- Job: cushion the mechanical end stops of three robot joints. Each stop is a steel block with a pad on both sides.
- Seat: the flat side of the block's nose, 17 mm long from the joint's seam and 12 mm high (15 mm on one joint).
- At the end of normal travel, the part that strikes the pad is still 10.1, 11.3 or 14.9 mm from the block's side at the nearest point, depending on the joint. At least 4 mm must stay free there.
- Strikers: on one joint a round steel pin, 12 mm in diameter, that stands along the nose's height. On the other two a lug that begins 4 mm from the seam and reaches past the nose's tip. It is flat over the lowest 5 mm of the nose's height and rounded off above that with a 4 mm radius.
- At teaching speed a pad absorbs about 0.7 J. A full-speed crash can bring 13 kN, and the pad may be renewed after it.
- Grease and paint mist are present.
- Six per robot, 6,000 a year.

Six thousand small cushions a year should come off a strip in one stroke, so the pad is a plain block die cut from NBR, which withstands grease.

It is 12 × 12 mm and 6 mm thick, with 1 mm corners. Twelve millimetres matches the height of the lower nose and leaves 5 mm of its length free. One size then fits all three joints, and either face can be glued. The 6 mm thickness leaves 4.1 mm of free travel at the tightest joint, but only if the strip is no thicker than drawn. Rubber strip easily varies by 0.3 mm, and a 6.3 mm pad leaves 3.8 mm, which misses the 4 mm needed. The strip must therefore be 5 mm thick, with the lugs and the pin left where they are: even 0.5 mm oversize it leaves 4.6 mm.

The rubber is 90 Shore A. Taking its modulus as about 25 MPa, the pad's stiffness is 25 × 144 / 6 = 600 N/mm if all of it is pressed, and 0.7 J would squeeze it by about 1.5 mm. But the lugs and the pin press only a part of it. Taken as narrow strips 12 mm long, the rubber absorbs ½ × 25 × 12 / 6 = 25 N/mm² times the squeeze squared, summed over the width. That sum must reach 28 mm³ for 0.7 J, which it does when a lug has sunk in by about 2.0 mm or the pin by about 2.3 mm, nearly two fifths of the thickness. At 5 mm thick the rubber absorbs 30 N/mm² times that sum, which need only reach 23 mm³: the lug sinks in by about 1.8 mm and the pin by about 2.1 mm, a little over two fifths. This needs a test.

A 13 kN crash would mean 90 MPa even if spread over the whole pad. It will not survive that, and the steel behind it stops the joint.

CAD program (FreeCAD, mm):

```python
"""Stop pad.

Z = 0 is the face on the block. The origin lies 10 mm from the joint's seam, along the nose, and 6 mm above the block's underside.
"""

import FreeCAD as App
import Part
from FreeCAD import Vector

STOP_T = 12
BUFFER_T = 6
BUFFER_L = 12

pad = Part.makeBox(STOP_T, BUFFER_L, BUFFER_T, Vector(-STOP_T / 2, -BUFFER_L / 2, 0))  # 90 Shore A
upright = [e for e in pad.Edges if e.BoundBox.ZLength > BUFFER_T / 2]

result = pad.makeFillet(1, upright)
Part.show(result)
```
